The cover over our gantry's beam comes in two lengths that end up as one; this is the left one, from x -1,448.8 to -320. Datum: x = 0 at the machine's middle, y from the spine's front face, z from its underside.

Inside, a belt tensioner and its finger guard reach forward to y -14, and a cable chain up to z 157. In front, the moving carriage passes at y -34. Its arm and three leads cross the front between z 68 and 96; the arm's neck is 32 wide and its centre goes as far left as x -1,300. The outermost lead, to the left of the neck, then reaches x -1,344. Leave at least 25 mm for a finger there. A 7 mm motor lead crosses the rear at z 147 over the whole length; the back panel there ends at z 125 and its outside lies at y 82.

The cover rests at z 197.8 on a support with M4 threads at x -1,428, y 50 and 70. The next support is at x 128. The cover is earthed through its screws. People see this part first. 120 a year.

It is one folded sheet of DC01, 1.2 mm thick: a front, a top 106 deep and a 30 mm lip down the back. It is powder coated after the two lengths are welded and the seam ground flush. The seats under the screw heads are masked and stay bare, because the screws earth the cover.

The front stands at y -25, between tensioner and carriage. From x -1,388 to the seam it ends at z 99, which lets arm and leads pass. At full travel 72 mm remain between the arm's neck and the slot's end, and 44 between the outermost lead and that end. Left of that the front comes down to z 63.

The lip ends at z 169, so the motor lead has a gap of 44 above the back panel.

The cover spans 1,556 mm between supports. The sheet weighs 22 N a metre, and the 100 mm front alone keeps the sag under 0.1 mm, so no rib is needed. The two screw holes are 5.5, to take up what welding shifts.

CAD program (build123d, mm):

```python
"""Beam cover."""

from functools import cache
from build123d import *

LOOSE = {4: 5.5, 5: 7}  # clearance holes that span a weldment or a long row
CAB_W = 900
THIN = 1.2
HALF = CAB_W / 2
BEAM_LEFT = -1450
SPINE_W = 80
SPINE_X = (BEAM_LEFT + THIN, HALF - THIN)
COVER_FRONT, COVER_BOTTOM, COVER_TOP, COVER_LIP = -25, 63, 199, 30
COVER_REAR = SPINE_W + THIN
COVER_SLOT, COVER_SLOT_TOP = (-1388, -8), 99
COVER_SEAM = -320  # two lengths, welded and ground flush, for a brake of 1250
STAYS = [(-1446, 60), (110, 60), (418, 60)]
STAY_HOLES = [(18, -10), (18, 10)]
STAY_SCREWS = [(x + u, y + v) for x, y in STAYS for u, v in STAY_HOLES]


def across(axis, level):
    """The sketch plane across an axis, at that coordinate."""
    return {"X": Plane.YZ.offset(level), "Y": Plane.XZ.offset(-level), "Z": Plane.XY.offset(level)}[axis]


def way(word):
    return tuple((1 if word[0] == "+" else -1) * (word[1] == a) for a in "XYZ")


def corners(u, v):
    return [(u[0], v[0]), (u[1], v[0]), (u[1], v[1]), (u[0], v[1])]


def outline(points):
    """A sketch through corners (u, v) or (u, v, radius)."""
    if sum(a[0] * b[1] - b[0] * a[1] for a, b in zip(points, points[1:] + points[:1])) < 0:
        points = points[::-1]
    with BuildSketch() as sketch:
        Polygon(*[p[:2] for p in points], align=None)
        for u, v, radius in (p for p in points if len(p) == 3):
            fillet(sketch.vertices().sort_by_distance((u, v, 0))[0], radius)
    return sketch.sketch


def pull(axis, sketch, span, mode=Mode.ADD):
    extrude(across(axis, min(span)) * sketch, amount=abs(span[1] - span[0]), dir=way("+" + axis), mode=mode)


def prism(axis, points, span, mode=Mode.ADD):
    pull(axis, outline(points), span, mode)


def slab(x, y, z, mode=Mode.ADD):
    prism("Z", corners(x, y), z, mode)


def boss(axis, centres, d, span, mode=Mode.ADD):
    with BuildSketch() as sketch:
        with Locations(*centres):
            Circle(d / 2)
    pull(axis, sketch.sketch, span, mode)


def holes(axis, centres, d, span):
    boss(axis, centres, d, span, Mode.SUBTRACT)


def fold(axis, line, t, span):
    """Bent sheet, lying to the left of the line; the inside radius is one thickness."""
    path = [Vector(*p) for p in line]
    runs = [(b - a).normalized() for a, b in zip(path, path[1:])]
    near, far = [], []
    for p, a, b in zip(path, runs[:1] + runs, runs + runs[-1:]):
        q = p + Vector(-a.Y - b.Y, a.X + b.X) * (t / (1 + a.dot(b)))
        turn = a.cross(b).Z
        radii = ((), ()) if abs(turn) < 1e-9 else ((2 * t,), (t,)) if turn > 0 else ((t,), (2 * t,))
        near.append((p.X, p.Y, *radii[0]))
        far.append((q.X, q.Y, *radii[1]))
    prism(axis, near + far[::-1], span)


def cover_length(span):
    fold("X", [(COVER_REAR, COVER_TOP - COVER_LIP), (COVER_REAR, COVER_TOP), (COVER_FRONT, COVER_TOP), (COVER_FRONT, COVER_BOTTOM)], THIN, span)
    slab(COVER_SLOT, (COVER_FRONT, 0), (0, COVER_SLOT_TOP), Mode.SUBTRACT)
    holes("Z", STAY_SCREWS, LOOSE[4], (COVER_TOP - THIN, COVER_TOP))


@cache
def make_beam_cover():
    with BuildPart() as p:
        cover_length((SPINE_X[0], COVER_SEAM))
    return p.part


result = make_beam_cover()
```
